The pump of a pool robot throws its water out through the top of the hood. Design the piece that closes the hood there and lets the jet out.

Datum: pool floor, midway between the axles; x to the tail, z up.
- Pump ring: 74 mm bore, axis at x 105, y 0, ending at z 246. The flow is 22 m³/h, with swirl; its thrust should act straight down.
- No opening wider than 8 mm.
- The hood's edge lies 0.3 mm under a plane that rises toward the tail by 10.4° from x 41.7, z 232.4. The lid in front ends 0.25 mm short of a plane through that point, which leans 16.5° toward the tail.
- The outside continues the hood's given surface, glossy and in full sun.
- A shelf in the hood has 3.9 mm holes at (60, ±74) and (106, ±68). Its top is at z 224.6 and 225.1 there.
- 40,000 a year.

The part is both a visible cover and the pump's outlet, so it is one ASA injection moulding from a polished cavity, with a 3 mm skin that stands the sun.

A collar carries the ring's 74 mm bore on from z 246.5, half a millimetre above the ring, and widens by 1° upward. In it lies a grille 11 mm deep: five rings 1.6 mm thick at the top, and six radial vanes of 1.5 mm. The vanes take the swirl out of the jet. The gaps are 5.4 mm at most round the rings and 6.4 in the middle, below the limit of 8. Vanes and rings thicken downward, so the cavity can form them.

Four bosses reach down from the skin to the shelf and take 3.5 mm tapping screws from below, so no screw shows. Toward the tail, where the hood bulges, the inside is filled so that the core draws straight.

The model, in CadQuery:

```python
"""Top cap. Carries the pump's outlet; the grille's vanes take the swirl out of the jet."""

import cadquery as cq
from math import atan2, cos, radians, sin, tan

WALL = 3  # covers
DRAFT, RIB_DRAFT = 1, 0.6
SEAM_GAP = 0.5
PILOT = {2.9: 2.3, 3.5: 2.8, 4.2: 3.3}  # holes for tapping screws
HOOD = [
    (-113.7, 136, 0.1, 128, 217, 116, 7, 221, 136),
    (-113.5, 149, 0.11, 126, 212, 114, 7, 219, 154),
    (-113.3, 159, 0.12, 123.5, 195, 111, 7, 206, 171),
    (-113.1, 167, 0.13, 120.5, 166, 107.5, 7, 187.5, 185),
    (-112.9, 174, 0.14, 117.5, 140, 104.5, 7, 168, 199),
    (-112.8, 181, 0.15, 114.5, 117, 102, 9, 154.5, 212),
    (-112.7, 188, 0.16, 111, 104, 97, 16, 151, 227),
    (-112.5, 195, 0.17, 107.5, 110, 91, 24, 154.5, 241),
    (-112.3, 203, 0.19, 104, 126, 85, 26, 161, 253.5),
    (-111.5, 208.5, 0.2, 102, 124, 82, 26, 158, 257.5),
    (-109.5, 214, 0.21, 100, 115, 80, 25, 146, 259.7),
    (-104.5, 222, 0.22, 96.5, 95, 78, 23, 120, 262.3),
    (-94, 231, 0.23, 91, 68, 75, 21, 88, 264.3),
    (-78, 241.5, 0.24, 80, 40, 66, 18, 55, 265),
    (-58, 250.8, 0.25, 58, 13, 48, 12, 22, 264.9),
    (-38, 257.3, 0.25, 26, -6, 21, 5, -2, 263.6),
]
SEAM_X, SEAM_Z, SEAM_LEAN, CAP_RISE = 41.7, 232.4, 16.5, 10.4  # where lid, cap and rear hood meet
CAP_TAIL = (161, SEAM_Z + (161 - SEAM_X) * tan(radians(CAP_RISE)))
GRILLE_RINGS, GRILLE_VANES = (8, 21.5, 35, 48.5, 62), 6  # gaps of 5.4 at most round the rings, and a hole of 6.4 in the middle, keep a child's finger out
CAP_SCREWS, SHELF_Z = [(x, side * y) for x, y in ((60, 74), (106, 68)) for side in (-1, 1)], 222
PUMP_X = 105
IMPELLER_R = 36
TIP_GAP = 1
DUCT_TOP = 246
UP = (0, 0, 1)
DOWN = (0, 0, -1)
BACK = (1, 0, 0)
OUT = (0, -1, 0)
IN = (0, 1, 0)


def slope(angle):
    return tan(radians(angle))


def peg(at, way, d, length, draft=DRAFT):
    """A boss or a core pin: d across at its root, and narrower along its way."""
    return cq.Solid.makeCone(d / 2, d / 2 - length * slope(draft), length, cq.Vector(at), cq.Vector(way))


def pilot(at, way, screw, depth):
    """The hole for a tapping screw, with its lead-in."""
    return peg(at, way, PILOT[screw] + 0.1, depth, RIB_DRAFT).fuse(peg(at, way, PILOT[screw] + 1, 0.8, 35))


def pad(at, way, length, width, height, draft=DRAFT):
    """A drafted rib or box: length x width at its root, the length along x."""
    less = 2 * height * slope(draft)
    return (
        cq.Workplane(cq.Plane(at, BACK, way))
        .rect(length, width)
        .workplane(offset=height)
        .rect(length - less, width - less)
        .loft(ruled=True)
    )


def eased(rows, steps):
    """The rows with more between them, on curves that never overshoot."""
    rates = [[b - a for a, b in zip(p, q)] for p, q in zip(rows, rows[1:])]
    slopes = [rates[0], *([2 * a * b / (a + b) if a * b > 0 else 0 for a, b in zip(p, q)] for p, q in zip(rates, rates[1:])), rates[-1]]
    blend = lambda t, a, b, p, q: (1 + 2 * t) * (1 - t) ** 2 * a + t * (1 - t) ** 2 * p + t * t * (3 - 2 * t) * b + t * t * (t - 1) * q
    return [[blend(i / steps, *v) for v in zip(rows[k], rows[k + 1], slopes[k], slopes[k + 1])] for k in range(len(rates)) for i in range(steps)] + [rows[-1]]


def ring_poles(nose_x, nose_z, corner, half, crease_x, crease_y, blend, tail_x, tail_z):
    """The control polygon of one of the hood's rings, from the nose round to the nose."""
    run = 0.41 * (tail_x - nose_x)
    widest, crease, stern = cq.Vector(nose_x + run, half), cq.Vector(crease_x, crease_y), cq.Vector(tail_x, 0.42 * crease_y)
    side = [
        cq.Vector(nose_x, (0.58 - corner) * half),
        cq.Vector(nose_x + corner * run, (0.99 - 0.9 * corner) * half),
        cq.Vector(nose_x + (0.38 + corner) * run, (1 - corner / 10) * half),
        widest,
    ]
    side += [crease + (widest - crease).normalized() * blend, crease, crease + (stern - crease).normalized() * blend, stern]
    plan = [cq.Vector(nose_x, 0), *side, cq.Vector(tail_x, 0), *(cq.Vector(p.x, -p.y) for p in side[::-1])]
    return [cq.Vector(p.x, p.y, nose_z + (tail_z - nose_z) * (p.x - nose_x) / (tail_x - nose_x)) for p in plan]


def ring_wire(poles):
    """The closed, uniform cubic B-spline of a control polygon, through its knots."""
    count = len(poles)
    knots = [(poles[i - 1] + poles[i] * 4 + poles[(i + 1) % count]) * (1 / 6) for i in range(count)]
    tangents = [(poles[1] - poles[-1]) * 0.5] + [None] * (count - 1)
    edge = cq.Edge.makeSpline(knots, tangents=tangents, periodic=True, parameters=list(range(count + 1)), scale=False)
    return cq.Wire.assembleEdges([edge])


def hood(inset=0):
    """The hood as one smooth body, or the room that lies so far inside it."""
    net = [ring_poles(*row) for row in eased(HOOD, 2)]
    rings = []
    for k, ring in enumerate(net):
        below, above, poles = net[max(k - 1, 0)], net[min(k + 1, len(net) - 1)], []
        for i, p in enumerate(ring):
            a, b = ((above[i] - below[i]).cross(leg).normalized() for leg in (p - ring[i - 1], ring[(i + 1) % len(ring)] - p))
            poles.append(p - (a + b) * (inset / (1 + a.dot(b))))
        if k == 0:
            poles = [cq.Vector(p.x, p.y, ring[0].z - inset) for p in poles]
        if k == len(net) - 1:
            poles = [p - (ring[0] - ring[9]).cross(cq.Vector(OUT)).normalized() * inset for p in ring]
        rings.append(ring_wire(poles))
    return cq.Solid.makeLoft(rings)


SEAM = cq.Plane((SEAM_X, 0, SEAM_Z), IN, (cos(radians(SEAM_LEAN)), 0, -sin(radians(SEAM_LEAN))))  # faces the tail
CAP_SEAM = cq.Plane((SEAM_X, 0, SEAM_Z), IN, (-sin(radians(CAP_RISE)), 0, cos(radians(CAP_RISE))))  # faces up


def shelf_top(x):
    """The shelf in the rear hood that the cap stands on grows thicker toward the tail, for draft."""
    return SHELF_Z + 2.2 + (x - 20) * slope(RIB_DRAFT)


def cap_core(room):
    """The hood's room at the cap's seam, drawn up with draft: the bulging tail is filled on the inside."""
    seam = room.intersect(cq.Face.makePlane(600, 600, CAP_SEAM.origin, CAP_SEAM.zDir)).Faces()[0].outerWire()
    half = [p for p in (seam.positionAt(k / 60) for k in range(60)) if p.y > 5 and p.x > 0]
    points = sorted(half + [cq.Vector(p.x, -p.y, p.z) for p in half], key=lambda p: atan2(p.y, p.x - SEAM_X))
    arches = [
        cq.Edge.makeSpline(
            [CAP_SEAM.origin + (p - CAP_SEAM.origin) * size + cq.Vector(0, 0, rise) for p in points],
            parameters=list(range(len(points))),
        )
        for rise, size in ((-1, 0.992), (40, 0.975))
    ]
    return cq.Solid.makeLoft(
        [cq.Wire.assembleEdges([arch, cq.Edge.makeLine(arch.endPoint(), arch.startPoint())]) for arch in arches], True
    )


bore, grille_top = 2 * (IMPELLER_R + TIP_GAP), 257.5
foot = (PUMP_X, 0, DUCT_TOP + 0.5)
feet = [(x, y, shelf_top(x + 3)) for x, y in CAP_SCREWS]
room, mid_wall = hood(WALL), hood(WALL / 2)

cap = (
    cq.Workplane(obj=hood())
    .union(pad((CAP_TAIL[0] - 1, 0, CAP_TAIL[1] - 1), UP, 2, 5, 2.7))  # land for the gate
    .cut(cq.Workplane(SEAM).workplane(offset=SEAM_GAP / 2).rect(900, 900).extrude(-500))
    .cut(cq.Workplane(CAP_SEAM).rect(900, 900).extrude(-500))
    .cut(cq.Workplane(obj=room.intersect(cap_core(room))))
)

bosses = [peg(p, UP, 7.2, 45, -RIB_DRAFT) for p in feet]
outlet = peg(foot, UP, bore + 5, 25, -DRAFT)
cap = cap.union(cq.Workplane().newObject([b.intersect(mid_wall) for b in [*bosses, outlet]]))

# round the outlet's root
root = cq.selectors.BoxSelector(
    (PUMP_X - 45, -45, DUCT_TOP + 5), (PUMP_X + 45, 45, DUCT_TOP + 25), boundingbox=True
)
cap = cap.edges(root).fillet(1.2)
cap = cap.cut(cq.Workplane(obj=peg(foot, UP, bore, 25, -DRAFT)))

rise, top = grille_top - foot[2], (PUMP_X, 0, grille_top)
hub, rim = GRILLE_RINGS[0] / 2, bore / 2 + 1.3
vane = pad((PUMP_X + (hub + rim) / 2, 0, grille_top), DOWN, rim - hub, 1.5, rise, draft=-DRAFT).val()
vanes = [vane.rotate(cq.Vector(PUMP_X, 0, 0), cq.Vector(PUMP_X, 0, 1), 360 * k / GRILLE_VANES) for k in range(GRILLE_VANES)]
rings = [peg(top, DOWN, d + 1.6, rise, -DRAFT).cut(peg(top, DOWN, d - 1.6, rise)) for d in GRILLE_RINGS]
cap = cap.union(cq.Workplane().newObject(vanes + rings))

cap = cap.cut(cq.Workplane().newObject([pilot(p, UP, 3.5, 29) for p in feet]))

result = cap
```
